- Ties the spring bolt of a wheel suspension to a 6 mm steel floor plate. Datum: centre of the footprint, x forward.
- The plate has two holes for M5 screws from below, at x ±14.
- An M8 bolt comes down leaning 27 degrees forward at its top. Round it stands a steel tube with a rubber ring 22 mm across, square to the bolt. Their lower end is at x 4.5, 24.4 mm above the plate.
- Pull along the bolt: 440 N on a hard bump. Bolt preload: about 5 kN.
- Room: 27 mm ahead of the datum and 17 mm outboard of it, where openings in the plate begin.
- Two per robot, 400 a year. Indoors, near damp floors.

A solid block does this with one slanted saw cut. Flat aluminium bar is sawn to 40 × 30 mm with its top at 27 degrees, so tube and ring stand square on it. The height is 26.7 mm at the middle.

The M8 thread runs 16 mm deep, square to the slope. The bolt fills 13 mm of it, 1.6 diameters, enough in aluminium under a 5 kN preload. The two M5 threads come up 12 mm from below and miss it.

The bolt's line meets the floor plate 8 mm behind the block's centre, between the two screws. A pull therefore loads both and doesn't lever the block up: the rear one takes 78 % of 392 N, about 305 N. From the bolt, the slope runs on 17 mm to the front edge, enough for the ring's 11 mm radius.

The part in CadQuery (millimetres):

```python
"""Spring anchor. Stands on the floor plate; its sloping top carries the spring's guide and takes the bolt."""

import math
import cadquery as cq

SIDES = (1, -1)  # front, rear
PITCH = {3: 0.5, 4: 0.7, 5: 0.8, 6: 1, 8: 1.25, 16: 1.5, 20: 1.5}  # M16 and M20 are cable glands' threads, EN 60423


def tan(degrees):
    return math.tan(math.radians(degrees))


CASTOR_H = 70
FLOOR_T = 6
FLOOR_TOP = CASTOR_H + FLOOR_T
WHEEL_D = 165
AXLE_Z = WHEEL_D / 2
ARM_LEAN = 27
PIVOT_UP = 18.5
SPRING_X = -62
STOP_RING_T = 5
DROOP_GAP = 25
GUIDE_Z = PIVOT_UP - DROOP_GAP - STOP_RING_T
ANCHOR_X, ANCHOR_L, ANCHOR_W, ANCHOR_SCREW_X, ANCHOR_THREAD, BOLT_THREAD = -65, 40, 30, 14, 12, 16
ANCHOR_SEAT = cq.Plane(
    cq.Location((-ANCHOR_X, 0, AXLE_Z - FLOOR_TOP))
    * cq.Location((0, 0, 0), (0, 1, 0), ARM_LEAN)
    * cq.Location((SPRING_X, 0, GUIDE_Z))
)
ANCHOR_H = ANCHOR_SEAT.origin.z + ANCHOR_SEAT.origin.x * tan(ARM_LEAN)

rise = ANCHOR_L / 2 * tan(ARM_LEAN)
anchor = (
    cq.Workplane("XZ")
    .polyline([
        (-ANCHOR_L / 2, 0),
        (ANCHOR_L / 2, 0),
        (ANCHOR_L / 2, ANCHOR_H - rise),
        (-ANCHOR_L / 2, ANCHOR_H + rise),
    ])
    .close()
    .extrude(ANCHOR_W / 2, both=True)
)
underside = cq.Plane(origin=(0, 0, 0), xDir=(1, 0, 0), normal=(0, 0, -1))
for d, deep, plane, places in (
    (8, BOLT_THREAD, ANCHOR_SEAT, [(0, 0)]),
    (5, ANCHOR_THREAD, underside, [(side * ANCHOR_SCREW_X, 0) for side in SIDES]),
):
    anchor = anchor.cut(cq.Workplane(plane).pushPoints(places).circle(d / 2).extrude(-deep))
    anchor = anchor.cut(cq.Workplane(plane).pushPoints(places).circle((d - PITCH[d]) / 2).extrude(-(deep + 3 * PITCH[d])))

result = anchor
```
